- One of a pair of gears that keeps two pump rotors in step, turning opposite ways at equal speed.
- Shaft centres: 152.4 mm.
- Shaft seat: plain, 34.975 mm, 57 mm long from a shoulder. An oil disc turns just beyond its end.
- Radial room: 100 mm round the shaft.
- The rotors' flanks run 0.28 mm apart and must never touch, so backlash may be 0.15 mm at most.
- The rotors are set by feeler gauge at assembly, so the gear must lock at any angle, let go again for resetting, and pull off.
- Torque through the teeth: 18 N m, 45 N m at starting; 2,930 rpm, continuous.
- Splash oil up to 90 °C.
- 400 a year.

Accuracy and wear matter more here than strength: 45 N m at 76.2 mm radius is only 590 N on the teeth. I take 48 teeth of module 3, which need a helix of 19.1° to reach 152.4 mm centres. The gear is 36 mm wide, and its bevelled rims leave about 33 mm at the pitch circle. The overlap is 33 × sin 19.1° / (3π) = 1.15, so the teeth hand over smoothly. This gear is right-handed and its mate left-handed. The teeth are thinned for 0.12 mm of backlash in the pair.

31CrMoV9 is hobbed from a turned blank on its ground bore, then nitrided, which distorts little, and the flanks are ground.

For free timing there is no keyway. A 35 mm bore centres the gear over 16 mm, and a 60 mm counterbore 20 mm deep takes cone locking rings rated at 700 N m. Two M8 threads on a 100 mm circle are for a puller. The rims are bevelled 2 mm at the tips.

The model, in CadQuery:

```python
"""Drive gear."""

import math
import cadquery as cq

CENTRES = 152.4
HALF = CENTRES / 2
LEAD_IN = 1
PITCH = {4: 0.7, 5: 0.8, 6: 1, 8: 1.25, 10: 1.5, 12: 1.75, 16: 2}
GEAR_SEAT = 35
MODULE, TEETH, PRESSURE_ANGLE, BACKLASH, GEAR_W = 3, 48, 20, 0.12, 36
HELIX = math.degrees(math.acos(MODULE * TEETH / CENTRES))
GEAR_LEAD = math.pi * CENTRES / math.tan(math.radians(HELIX))
GEAR_SEAT_CORNER, RIM_BEVEL, GEAR_FACE_R = 0.8, 2, 71
PULLER_CIRCLE, PULLER_HOLES, PULLER_THREAD, PULLER_TAP = 100, 2, 8, 14
LOCK_OD = 60
LOCK_L = 20


def tan(angle):
    return math.tan(math.radians(angle))


def polar(radius, angle):
    return radius * math.cos(math.radians(angle)), radius * math.sin(math.radians(angle))


def turned(*corners):
    """A solid about z from corners (r, z)."""
    return cq.Workplane("XZ").polyline(corners).close().revolve(360, (0, 0, 0), (0, 1, 0))


def tapped(d, depth):
    """A blind tapped hole under z = 0, drilled three pitches deeper."""
    pitch = PITCH[d]
    core, floor = round(d - pitch, 1) / 2, depth + 3 * pitch
    return turned((0, 0), (d / 2, 0), (d / 2, -depth), (core, -depth), (core, -floor), (0, -floor - 0.6 * core))


def tooth_outline():
    """The involute teeth in the plane of rotation, with one tooth on +x."""
    angle = math.atan(tan(PRESSURE_ANGLE) / math.cos(math.radians(HELIX)))
    base, tip, root = HALF * math.cos(angle), HALF + MODULE, HALF - 1.25 * MODULE

    def half_tooth(r):
        here = math.acos(base / r)
        return math.degrees(math.pi / (2 * TEETH) - BACKLASH / (4 * HALF) + math.tan(angle) - angle - math.tan(here) + here)

    radii = [root + (tip - root) * k / 4 for k in range(5)]
    sketch = cq.Workplane("XY")
    for k in range(TEETH):
        middle, step = 360 * k / TEETH, 360 / TEETH
        rising, falling = ([polar(r, middle + side * half_tooth(r)) for r in radii] for side in (-1, 1))
        sketch = (
            sketch.spline(rising)
            .threePointArc(polar(tip, middle), falling[-1])
            .spline(falling[::-1])
            .threePointArc(polar(root, middle + step / 2), polar(root, middle + step - half_tooth(root)))
        )
    return sketch.close()


def timing_gear(hand):
    gear = tooth_outline().twistExtrude(GEAR_W, hand * 360 * GEAR_W / GEAR_LEAD)

    # the rim is bevelled from under the roots to the tips
    beyond = 2 * (HALF + MODULE) - GEAR_FACE_R
    for z, way in ((0, 1), (GEAR_W, -1)):
        gear = gear.cut(turned((GEAR_FACE_R, z), (GEAR_FACE_R, z - way), (beyond, z - way), (beyond, z + way * 2 * RIM_BEVEL)))

    # centring bore and seat of the locking rings
    step = GEAR_W - LOCK_L
    bore = (
        cq.Workplane("XZ")
        .moveTo(0, 0)
        .lineTo(GEAR_SEAT / 2 + LEAD_IN / 2, 0)
        .lineTo(GEAR_SEAT / 2, LEAD_IN / 2)
        .lineTo(GEAR_SEAT / 2, step)
        .lineTo(LOCK_OD / 2 - GEAR_SEAT_CORNER, step)
        .tangentArcPoint((GEAR_SEAT_CORNER, GEAR_SEAT_CORNER))
        .lineTo(LOCK_OD / 2, GEAR_W - LEAD_IN)
        .lineTo(LOCK_OD / 2 + LEAD_IN, GEAR_W)
        .lineTo(0, GEAR_W)
        .close()
        .revolve(360, (0, 0, 0), (0, 1, 0))
    )
    gear = gear.cut(bore)

    puller = tapped(PULLER_THREAD, PULLER_TAP).val()
    pullers = (
        cq.Workplane("XY", origin=(0, 0, GEAR_W))
        .polarArray(PULLER_CIRCLE / 2, 0, 360, PULLER_HOLES)
        .eachpoint(lambda loc: puller.moved(loc))
    )
    return gear.cut(pullers)


result = timing_gear(1)
```
